Inside a robot's column, a servo hangs under the bearing housing, and this part holds it there. The servo's output axis is the datum. Its case is 33.5 mm wide and reaches from y = −13.75 to y = 44.75. Its front has M2.5 threads at x = ±13.5, y = −10.5 and 41.5. The output, 26 mm across, stands 2.5 mm above the case and must stay free to turn. The housing has two legs that end level with the output's face. They cover x = 28.5 to 36.9 on both sides, y = ±30, and have M3 threads at (±32.5, ±19). The column's inside walls are at x = ±37 and y = ±47. A coupling takes up misalignment, so the part carries only the 165 g servo and its stall torque of 10.6 N m. Build rate: five a year.

The legs and the servo's front face are parallel and 2.5 mm apart, so a flat 2.5 mm sheet fits between them with no bends. Laser-cut 5052 does this for a handful a year without tooling.

The load is mostly twist in the plane of the sheet, where it is stiffest. The leg screws lie 37.6 mm from the axis, so at stall each takes 10.6 / (4 × 0.0376) = 70 N.

A 27 mm hole gives the output 0.5 mm all round. The screw holes are plain clearance holes, 3.4 mm to the legs and 2.9 mm to the servo, so the servo can be centred before they are tightened.

The outline is 72 mm wide over the legs and tapers to 36 mm at the servo's tail. It ends at y = 46, which leaves 3 mm of metal beyond the last holes and 1 mm to the column wall.

The model, in FreeCAD:

```python
"""Servo plate. The output's axis is x = y = 0; z is measured from the underside of the column's foot, 329.5 mm below the plate."""

import math
import FreeCAD as App
import Part
from FreeCAD import Vector

SHEET = 2.5
CLEARANCE = {2.5: 2.9, 3: 3.4}
BEARINGS = {"6708": (40, 50, 6)}  # bore, outside, width

# Servo: output axis z, front face at z = 0, tail toward +x
LARGE_HORN_D = 26
LARGE_HORN = 2.5  # horn face above the case
LARGE_CORNERS = (-10.5, 41.5, 13.5)  # holes in the front and back faces: x at the nose, x at the tail, y

FOOT_T = 8
COLUMN_H = 357
COLUMN_TOP = FOOT_T + COLUMN_H
HEAD_T = 9
HEAD_LIP = 2
HEAD_TOP = COLUMN_TOP + HEAD_T
BASE_BEARING_W = BEARINGS["6708"][2]
SPACER = 5
BEARING_A_Z = HEAD_TOP - HEAD_LIP - BASE_BEARING_W
BEARING_B_Z = BEARING_A_Z - SPACER - BASE_BEARING_W
DISC_T = 5
DISC_Z = BEARING_B_Z - DISC_T
CROSS_T = 12
CROSS_FLOAT = 0.5
HORN_HUB_T = 5
CROSS_Z = DISC_Z - CROSS_FLOAT - CROSS_T
HORN_HUB_Z = CROSS_Z - CROSS_FLOAT
BASE_HORN_Z = HORN_HUB_Z - HORN_HUB_T
BASE_SERVO_Z = BASE_HORN_Z - LARGE_HORN
BASE_SERVO = App.Placement(Vector(0, 0, BASE_SERVO_Z), App.Rotation(Vector(0, 0, 1), 90))  # tail toward +y
SERVO_PLATE = [(-36, -25, 4), (36, -25, 4), (36, 25, 4), (18, 46, 4), (-18, 46, 4), (-36, 25, 4)]
PLATE_SCREWS = [Vector(x, y, BASE_SERVO_Z) for x in (-32.5, 32.5) for y in (-19, 19)]
BASE_SERVO_SCREWS = [BASE_SERVO.multVec(Vector(x, s * LARGE_CORNERS[2], 0)) for x in LARGE_CORNERS[:2] for s in (1, -1)]


def outline(corners, z):
    """A face at height z through corners (x, y, radius)."""
    points, runs = [Vector(x, y, z) for x, y, r in corners], []
    for k, corner in enumerate(corners):
        here, r = points[k], corner[2]
        back = (points[k - 1] - here).normalize()
        ahead = (points[(k + 1) % len(points)] - here).normalize()
        half = back.getAngle(ahead) / 2
        middle = (back + ahead).normalize()
        runs.append((here + back * (r / math.tan(half)), here + middle * (r / math.sin(half) - r), here + ahead * (r / math.tan(half))))
    edges = []
    for run, after in zip(runs, runs[1:] + runs[:1]):
        edges.append(Part.Arc(*run).toShape())
        edges.append(Part.LineSegment(run[2], after[0]).toShape())
    return Part.Face(Part.Wire(edges))


def drill(places, d):
    """Cutters that run right through the sheet."""
    return [Part.makeCylinder(d / 2, SHEET + 2, p - Vector(0, 0, 1)) for p in places]


plate = outline(SERVO_PLATE, BASE_SERVO_Z).extrude(Vector(0, 0, SHEET))
holes = drill([BASE_SERVO.Base], LARGE_HORN_D + 1)
holes += drill(PLATE_SCREWS, CLEARANCE[3]) + drill(BASE_SERVO_SCREWS, CLEARANCE[2.5])

result = plate.cut(holes)
Part.show(result)
```
